Four quadcopter arms meet at the frame's centre, and this piece closes their clamp from below. Vertical M3 screws pass through it at (±10, ±10), (±15.25, ±15.25) and (±9.6, ±25) mm from the centre; the last two sets have 7.8 mm washers under it, the first has plain button heads, and owners must be able to swap the screws of the first two sets. In full thrust each arm's root presses down on it with about 75 N, some 5 mm from both middle lines; it meets the ground, wet grass and grit first, should weigh little, can't be carbon fibre, and is needed 300 times a year.

The roots push the middle down while the screws hold it up. Taking the inner screws alone, each side carries 150 N over a 5 mm offset, or 750 N mm. The plate is about 41 mm wide at its waist, the narrower of its two middle sections, so at 2 mm thick its section is 27 mm³ and the stress 28 MPa. Phenolic laminate bears roughly 100 MPa, so 2 mm sheet is enough, drilled and routed.

The outline follows the washers. Round lobes of 4.3 mm radius surround the end screws, whose washers have a radius of 3.9 mm. Straight edges run from the lobes to the side corners, where the plate is 44 mm wide, and pass 4.05 mm from the outer screws, so those washers also bear fully. Hollows between the lobes and along the sides take out material that no screw needs.

All twelve holes are plain and 3.2 mm wide. Without countersinks, either kind of screw fits either pattern.

The model, in build123d:

```python
"""Bottom plate."""

import math
from build123d import *

PLATE_T = 2
STACK = 30.5  # standard 30.5 x 30.5 M3 board stack
MINI_STACK = 20  # standard 20 x 20 M3 board stack: for it the outer screws, with their washers, change places with the inner button-head screws
MID_POST = (9.6, 25)
M3_CLEAR = 3.2
WING_X, WING_Y, WING_R, WAIST_BOW = 22.2, 11, 1, 33
LOBE_R, LOBE_END = 4.3, 140  # the plate's edge round each end screw


def pair(x, y):
    return [(-x, y), (x, y)]


def four(x, y):
    return pair(x, -y) + pair(x, y)


def polar(centre, radius, degrees):
    return (centre[0] + radius * math.cos(math.radians(degrees)), centre[1] + radius * math.sin(math.radians(degrees)))


MID_POSTS = four(*MID_POST)
STACK_HOLES = four(STACK / 2, STACK / 2)
INNER_HOLES = four(MINI_STACK / 2, MINI_STACK / 2)


def outline(corners, plane=Plane.XY):
    """A sketch bounded by lines and arcs through the corners."""
    with BuildSketch(plane) as sketch:
        with BuildLine():
            for (x, y, _, bow), (x2, y2, *_) in zip(corners, corners[1:] + corners[:1]):
                if bow:
                    RadiusArc((x, y), (x2, y2), bow)
                else:
                    Line((x, y), (x2, y2))
        make_face()
        for x, y, radius, _ in corners:
            if radius:
                fillet(sketch.vertices().sort_by_distance((x, y))[0], radius)
    return sketch.sketch


def both_sides(side, first_bow=0):
    """The corners of one half and of its mirror image; first_bow closes the outline at its start."""
    bows = [first_bow, *(corner[3] for corner in side[:-1])]
    return side + [(-x, y, radius, bow) for (x, y, radius, _), bow in zip(side, bows)][::-1]


to_wing = Vector(WING_X, WING_Y) - Vector(MID_POST)
tangent = math.degrees(math.atan2(to_wing.Y, to_wing.X) + math.acos(LOBE_R / to_wing.length))
(x1, y1), (x2, y2) = polar(MID_POST, LOBE_R, tangent), polar(MID_POST, LOBE_R, LOBE_END)
bay = x2 / -math.cos(math.radians(LOBE_END))
side = [(x2, -y2, 0, -LOBE_R), (x1, -y1, 0, 0), (WING_X, -WING_Y, WING_R, WAIST_BOW),
        (WING_X, WING_Y, WING_R, 0), (x1, y1, 0, -LOBE_R), (x2, y2, 0, bay)]
with BuildPart() as plate:
    extrude(outline(both_sides(side, bay)), PLATE_T)
    with Locations(*MID_POSTS, *STACK_HOLES, *INNER_HOLES):
        Hole(M3_CLEAR / 2)

result = plate.part
```
